One side of an adjustable thigh link. It joins the knee block to a bar from the hip and slides 92 mm along it. Datum: knee axis, u toward the hip, v across, distances out from the middle plane, in mm.

- Knee block: face at 22, M5 at (59.5, -11) and (93, 8.5), 4 mm dowels at (63, -2.5) and (94, -2.5).
- Bar: clamping face at 20; web at 15. Lips reach out to 18, with a lined gap from v = 28.6 to 35.4. Two M5 clamp screws on v = 42, 30 apart, travel between u = 180 and 302.
- Cross spacer: face at 22, M4 at (303, 21) and (303, 32), 3 mm dowel at (303, 16.3).
- Drive pivot: 8 mm pin at (156, 29.5), 2.65 kN, three M2.5 on a 13 circle.
- Bending at the bar: 165 N m, half to this plate.
- It also carries a circuit board on two M3 screws, two cable clips on M4, and a 9 mm grommet at (80.7, 7.1).

Friction under two clamp screws can hold the length, but it shouldn't hold the bending too. So the inner face carries a rib, 6.6 mm high, that runs in the bar's 6.8 mm lined gap with 0.1 mm of play a side. It reaches in to 15.3 mm from the middle plane and overlaps the lip by 2.7 mm. Its ends taper, so it enters the gap without catching.

The plate is 6 mm of 6061. A raised face about 2 mm high, beside the rib, meets the bar when the screws are tightened. The 5.5 mm slot gives both screws their full travel.

The outline, slot and through holes are milled from the outer side, then the part is turned over for the rib, the raised face and the blind 3 mm dowel hole. At the pivot, 2650 / (8 x 5.2) = 64 MPa, which 6061 takes. Board, grommet and clips need only tapped or plain holes through the plate.

The part in CadQuery (millimetres):

```python
"""Thigh plate far. X is u and Y is v, from the knee axis; Z = 0 is the middle plane, and the plate lies below it, with its outer face at Z = -28."""

import math
import cadquery as cq

LINK_RANGE = (380, 472)  # thigh and shank, for statures of 150 to 190 cm
CLEAR = {2.5: 2.9, 3: 3.4, 4: 4.5, 5: 5.5}
SINK = 2.24  # countersink of ISO 10642, in diameters
LEAD_IN = 0.3
DOWEL_D = 4
DOWEL_SLIP = DOWEL_D + 0.03
SMALL_DOWEL_D = 3
SMALL_DOWEL_SLIP = SMALL_DOWEL_D + 0.02
HEAD_W = 40  # the bar's width across its clamping faces
PIVOT_D = 8
PIVOT_PCD = 13
PIVOT_ROOT_R = 0.8  # under the flange, which holds the pin square against the jack's force; the seat's chamfer clears it
CORNER_R = 6.5  # inside corners take a 12 mm cutter
BAR_STEP = 36
BAR_BOTTOM = 28
RIB_W = 30
GLIDE_BOND = 0.1  # under each strip, set by glass beads in the epoxy
GLIDE_T = 0.5  # PTFE-lined strips on lips and flange let a slackened link slide under its own weight's moment
CLAMP_V = 42
CLAMP_SCREWS = [(170, CLAMP_V), (200, CLAMP_V)]
LINK_W, PLATE_T = 44, 6  # between the plates; one plate
PLATE_OUT = LINK_W / 2 + PLATE_T
PLATE_START, PLATE_LOW, PLATE_EDGE, PLATE_TOP = 52, -20, 13.5, 50.5
PLATE_OUTLINE = [(PLATE_START, PLATE_LOW, 2), (96, PLATE_LOW, 3), (143, PLATE_EDGE, CORNER_R), (319, PLATE_EDGE, 4), (328, 25, 6), (310, PLATE_TOP, 3), (128, PLATE_TOP, 6), (PLATE_START, -5, 2)]
TRUNNION = (156, 29.5)
RAIL = (173, 308)  # the raised face that clamps the bar
GUIDE_END, GUIDE_ROOM, GUIDE_CORNER_R = 295.5, 0.3, 2.5  # the rib below it, which runs between the bar's flange and lip
GUIDE_TAPER = (2.5, 0.5)  # length and depth of the lead-in at its ends
CLAMP_PLAY = 0.05
SLIDE_PLAY = 0.1
RAIL_FACE, GUIDE_FACE = HEAD_W / 2 + CLAMP_PLAY, RIB_W / 2 + GUIDE_ROOM
GUIDE_LOW, GUIDE_TOP = BAR_BOTTOM + GLIDE_BOND + GLIDE_T + SLIDE_PLAY, BAR_STEP - GLIDE_BOND - GLIDE_T - SLIDE_PLAY
SLOT = (LINK_RANGE[0] - CLAMP_SCREWS[1][0], LINK_RANGE[1] - CLAMP_SCREWS[0][0])  # the clamp screws' travel
BLOCK_SCREWS = [(59.5, -11), (93, 8.5)]
BLOCK_DOWELS = [(63, -2.5), (94, -2.5)]
SPACER_U = 303
SPACER_SCREWS = [(SPACER_U, 21), (SPACER_U, 32)]
SPACER_DOWELS, SPACER_DOWEL_OUT = [(SPACER_U, 16.3)], 2  # blind in the plates
PLATE_CLIPS = [(u, 30.5) for u in (200, 282)]  # the cables' axis on the far plates
PLATE_BOARD = (110.5, 18.5, 36)  # middle and heading of the joint board
LEAD_WAY = (81, 5)  # the sensor leads' radial passage: how far out they turn to the far side, and its direction
GROMMET_D = 9
BOARD_HOLES = [-10, 10]  # along the board's heading
CLIP_D = 10  # they grip four cables on the thigh
CLIP_LEG = 8


def polar(r, angle, about=(0, 0)):
    return about[0] + r * math.cos(math.radians(angle)), about[1] + r * math.sin(math.radians(angle))


def circle_of(pcd, count, first, about=(0, 0)):
    return [polar(pcd / 2, first + k * 360 / count, about) for k in range(count)]


def corners(*points):
    """A face through corners (x, y), or (x, y, radius) where they are rounded."""
    sketch = cq.Sketch().polygon([p[:2] for p in points + points[:1]])
    for p in points:
        if len(p) > 2:
            sketch = sketch.vertices(cq.selectors.NearestToPointSelector((p[0], p[1], 0))).fillet(p[2]).reset()
    return sketch


def slab(sketch, z0, z1):
    """Extrudes a flat sketch between two heights."""
    return cq.Workplane("XY", origin=(0, 0, z0)).placeSketch(sketch).extrude(z1 - z0)


def outside(points):
    """Places on the outer face, whose workplane looks down and has its y axis along -Y."""
    return [(x, -y) for x, y in points]


low, high = GUIDE_LOW, GUIDE_TOP
rail = corners((RAIL[0], low), (GUIDE_END, low), (GUIDE_END, high, GUIDE_CORNER_R), (RAIL[1], high), (RAIL[1], PLATE_TOP), (RAIL[0], PLATE_TOP))
run, rise = GUIDE_TAPER
guide = corners((RAIL[0], low + rise), (RAIL[0] + run, low), (GUIDE_END - run, low), (GUIDE_END, low + rise), (GUIDE_END, high - rise), (GUIDE_END - run, high), (RAIL[0] + run, high), (RAIL[0], high - rise))
clamp_slot = (
    cq.Workplane("XY", origin=(sum(SLOT) / 2, CLAMP_V, -PLATE_OUT))
    .slot2D(SLOT[1] - SLOT[0] + 5, CLEAR[5])
    .extrude(PLATE_OUT)
)

plate = (
    slab(corners(*PLATE_OUTLINE), -PLATE_OUT, -LINK_W / 2)
    .union(slab(rail, -LINK_W / 2, -RAIL_FACE))
    .union(slab(guide, -RAIL_FACE, -GUIDE_FACE).faces(">Z").edges().chamfer(LEAD_IN))
    .cut(clamp_slot)
)

inner_face = cq.Workplane("XY", origin=(0, 0, -LINK_W / 2))
outer_face = cq.Workplane(cq.Plane(origin=(0, 0, -PLATE_OUT), xDir=(1, 0, 0), normal=(0, 0, -1)))

plate = (
    plate.copyWorkplane(outer_face)
    .pushPoints(outside(BLOCK_SCREWS))
    .cskHole(CLEAR[5], SINK * 5, 90, PLATE_T)
    .pushPoints(outside(SPACER_SCREWS))
    .cskHole(CLEAR[4], SINK * 4, 90, PLATE_T)
    .pushPoints(outside(BLOCK_DOWELS))
    .cskHole(DOWEL_SLIP, DOWEL_SLIP + 2 * LEAD_IN, 90, PLATE_T)
)
plate = (
    plate.copyWorkplane(inner_face)
    .pushPoints(SPACER_DOWELS)
    .cskHole(SMALL_DOWEL_SLIP, SMALL_DOWEL_SLIP + 2 * LEAD_IN, 90, SPACER_DOWEL_OUT + 1)
)
plate = (
    plate.copyWorkplane(outer_face)
    .pushPoints(outside([TRUNNION]))
    .cskHole(PIVOT_D, PIVOT_D + 2 * PIVOT_ROOT_R, 90, PLATE_T)
    .pushPoints(outside(circle_of(PIVOT_PCD, 3, 90, TRUNNION)))
    .hole(2.5, PLATE_T)
    # the far plate carries the joint's board and the cables
    .pushPoints(outside([polar(*LEAD_WAY)]))
    .cskHole(GROMMET_D, GROMMET_D + 2 * LEAD_IN, 90, PLATE_T)
    .pushPoints(outside([polar(r, PLATE_BOARD[2], PLATE_BOARD) for r in BOARD_HOLES]))
    .hole(3, PLATE_T)
    .pushPoints(outside([(u, v - CLIP_D / 2 - CLIP_LEG) for u, v in PLATE_CLIPS]))
    .hole(4, PLATE_T)
)

result = plate
```
